The elbow motor of a robot arm sits on one side of the forearm and its reducer on the other. A shaft has to carry the drive across, past another shaft that runs lengthwise between them.

Positions are along the motor's axis, from the point where the two shafts cross:
- motor shaft: 32 mm, keyed, ending at −92
- coupling: 32 mm bore with a keyway for 10 × 8 keys, from −131 to −51; two M6 set screws opposite the keyway hold it endways on the motor shaft, at −111, and this shaft in it, at −71
- reducer input: 32 mm bore with the same keyway, open from 100 to 156
- crossing shaft: 32 mm thick, square to this one, its axis 33 mm away; keep 3 mm clear of it

Torque is 48 N·m continuous and 125 N·m at peak, reversing, at up to 3,000 rpm. It must slide in by hand. Build rate: 300 a year.

Two 32 mm shafts with axes 33 mm apart would pass with only 1 mm between them. So this one is waisted to 27 mm over 20 mm at the crossing, which opens the gap to 3.5 mm. The waist still sees only 16 × 125,000 ÷ (π × 27³) = 32 MPa.

The length is 236 mm, from −90 to 146. That leaves 2 mm to the motor shaft, 39 mm inside the coupling and 46 mm inside the reducer's input. Both of the coupling's set screws must be tight, as they keep the waist at the crossing. Before they are tightened, the shaft's far end is set 296 mm from the motor's mounting face, within 1.5 mm: pushed home against the motor shaft, it would clear the crossing shaft by only 2.8 mm.

Each end has a closed keyseat for a 10 × 8 × 32 key, centred 19 mm from the end. At peak a key presses on its hub with 7.8 kN over 3 × 22 mm, about 118 MPa, and it reverses. I use heat-treated 42CrMo4 bar. The ends and waist are turned, the keyseats milled, and the outside is ground centreless to 31.96 mm so that it slides into both bores.

The model, in CadQuery:

```python
"""Shaft of the elbow (A3), along z from its motor end: z = 0 lies at -90 in the brief, and the crossing at z = 90."""

import cadquery as cq

SLIP = 0.04
KEY_WIDTH, KEY_LENGTH, KEY_SUNK = 10, 32, 5  # DIN 6885 A
MOTOR_SHAFT, MOTOR_SHAFT_LENGTH = 32, 58
A3_MOTOR_FACE = -150
KEY_IN = 19  # from a shaft's end to the middle of its key
A3_SHAFT_START, A3_SHAFT_LENGTH = A3_MOTOR_FACE + MOTOR_SHAFT_LENGTH + 2, 236

shaft = (
    cq.Workplane("XY")
    .circle((MOTOR_SHAFT - SLIP) / 2)
    .extrude(A3_SHAFT_LENGTH)
    .edges("<Z or >Z")
    .chamfer(1)
)

# waisted where the crossing shaft passes
waist = (
    cq.Workplane("XY", origin=(0, 0, -A3_SHAFT_START - 10))
    .circle(MOTOR_SHAFT / 2 + 1)
    .circle(27 / 2)
    .extrude(20)
)

# Closed keyseats on the +x side
keyseats = (
    cq.Workplane("YZ", origin=(MOTOR_SHAFT / 2 - KEY_SUNK, 0, 0))
    .pushPoints([(0, KEY_IN), (0, A3_SHAFT_LENGTH - KEY_IN)])
    .slot2D(KEY_LENGTH, KEY_WIDTH, 90)
    .extrude(KEY_SUNK + 1)
)

result = shaft.cut(waist).cut(keyseats)
```
